Each wrist pivot of a child's prosthetic hand ends in a screw head at the bottom of a round recess. The recess needs a cover that keeps out sand and feels soft.

Heights are from the recess floor:
- recess 12 mm across and about 3.6 mm deep, with a groove 13.6 mm across in its lowest 1.2 mm;
- a washer 9 mm across, up to 1.0 mm;
- a screw head 5.7 mm across, up to 2.65 mm.

The recess turns 35° round the screw and washer, which stand still, and has end play: from the place given above it can shift 0.2 mm either way along the screw's axis. The cover goes with the recess and must not rub on them. It should stay in during play, yet come out by hand for service without harm to the painted surface. Sweat and rain reach it. We need 600 a year.

A cover that snaps into a groove and comes out again unharmed wants an elastic material, so this is silicone, pressed in a mould.

The plug is 12 mm across and 4.2 mm high, so its top stands about 0.6 mm above the rim. Round its foot a bead stands out 0.6 mm, to 13.2 mm, and lies in the 13.6 mm groove. The bead's lower side is a ramp that squeezes inward as the plug is pushed home. Its upper side is a square step that holds.

From below, the plug is hollow: 9.6 mm across and 3.2 mm deep. This clears the washer by 0.3 mm all round and the screw head by 0.55 mm, of which the end play of 0.2 mm leaves 0.35 mm at worst. A plug 3.8 mm high would be nearly level with the rim, but its hollow would be only 2.8 mm deep and clear the head by 0.15 mm. The end play would use that up, and the cover would press on the head by 0.05 mm and rub. The hollow leaves a side wall of 1.2 mm, soft enough to fold in by hand, and a top of 1 mm. The outer edge is rounded at 0.8 mm.

The part in CadQuery (millimetres):

```python
"""Wrist cap."""

import cadquery as cq

WRIST_CAP_D, WRIST_CAP_H, WRIST_CAP_BORE, WRIST_CAP_BEAD = 12, 4.2, 9.6, 0.6


def wrist_cap_body():
    r, bead = WRIST_CAP_D / 2, WRIST_CAP_BEAD
    return (
        cq.Workplane("XZ")
        .polyline([
            (0, 0),
            (r - 0.1, 0),
            (r + bead, 1.5 * bead),
            (r + bead, 2 * bead),
            (r, 2 * bead),
            (r, WRIST_CAP_H),
            (0, WRIST_CAP_H),
        ])
        .close()
        .revolve(360, (0, 0, 0), (0, 1, 0))
        .faces(">Z")
        .edges("%CIRCLE")
        .fillet(0.8)
    )


def wrist_cap_hollow():
    return cq.Workplane("XY").circle(WRIST_CAP_BORE / 2).extrude(WRIST_CAP_H - 1)


plug = wrist_cap_body().cut(wrist_cap_hollow())

result = plug
```
